An open toothed belt pulls the gun carriage of a painting robot. Its two ends meet under a post on the carriage, and this part holds them there.

- Belt: HTD 5M, 5 mm pitch, 25 mm wide, 1.7 mm thick without its teeth. Its back lies against the post and its teeth face away.
- The post's face is 90 mm along the belt and 50 mm across.
- Four M5 screws come through the post at ±32 mm along and ±20 mm across from the belt's middle. They reach 7 mm beyond its face.
- Either belt end pulls with up to 800 N.
- The boom's side is 35 mm from the belt's centreline. Screw heads on the belt's other run pass 21 mm from the post's face.
- The belt must come out for tensioning or replacement.
- 30 a year.

Friction alone would let a steel-corded belt creep, so the jaw holds it by its teeth. I mill it from 6061-T6, 90 × 54 × 8 mm.

A recess 28 mm wide and 1.7 mm deep takes the belt's body, so the jaw closes on the post's face and the screws cannot crush the belt. Below it, 17 grooves at 5 mm pitch, each 3.4 mm wide and 2.2 mm deep, take the teeth. That is eight for each belt end with one over at the joint. At 800 N each tooth carries 100 N.

The four M5 holes are tapped in the jaw, because the screws come from the post's side and there is little room for nuts. They get 7 mm of thread. The holes lie outside the recess, clear of the belt.

At 8 mm thick the jaw passes the screw heads on the other run with 13 mm to spare, and its edge stays 8 mm from the boom.

The part in build123d (millimetres):

```python
"""Carriage jaw."""

from build123d import *

BELT_PITCH = 5
BELT_T = 1.7
JAW_L, JAW_W, JAW_T, JAW_RECESS, GROOVES, GROOVE_L, GROOVE_W, GROOVE_DEPTH = 90, 54, 8, 28, 17, 27.5, 3.4, 2.2  # eight teeth for each end of a belt
JAW_HOLES = [(x, y) for x in (-32, 32) for y in (-20, 20)]
PX = (1, 0, 0)
PY = (0, 1, 0)
UP = (0, 0, 1)
DOWN = (0, 0, -1)
ON_END = (Align.CENTER, Align.CENTER, Align.MIN)
CUT = Mode.SUBTRACT


def at(x=0, y=0, z=0, up=UP, along=None):
    """A place, with the piece's z axis along up."""
    return Location(Plane((x, y, z), x_dir=along or (PY if abs(up[0]) == 1 else PX), z_dir=up))


def cuboid(x0, x1, y0, y1, z0, z1, mode=Mode.ADD):
    with Locations(((x0 + x1) / 2, (y0 + y1) / 2, (z0 + z1) / 2)):
        Box(abs(x1 - x0), abs(y1 - y0), abs(z1 - z0), mode=mode)


def rods(d, length, along, *starts, mode=Mode.ADD):
    with Locations(*(at(*p, along) for p in starts)):
        Cylinder(d / 2, length, align=ON_END, mode=mode)


def holes(d, depth, along, *starts):
    rods(d, depth, along, *starts, mode=CUT)


def jaw_blank():
    """A recess for the belt in the face at z = 0, with grooves that take its teeth."""
    with BuildPart() as jaw:
        cuboid(-JAW_L / 2, JAW_L / 2, -JAW_W / 2, JAW_W / 2, -JAW_T, 0)
        cuboid(-JAW_L / 2, JAW_L / 2, -JAW_RECESS / 2, JAW_RECESS / 2, -BELT_T, 0, CUT)
        with BuildSketch(Plane.XY.offset(-BELT_T)):
            with GridLocations(BELT_PITCH, 1, GROOVES, 1):
                SlotOverall(GROOVE_L, GROOVE_W, rotation=90)
        extrude(amount=-GROOVE_DEPTH, mode=CUT)
    return jaw.part


with BuildPart() as jaw:
    add(jaw_blank())
    holes(5, JAW_T, DOWN, *((x, y, 0) for x, y in JAW_HOLES))

result = jaw.part
```
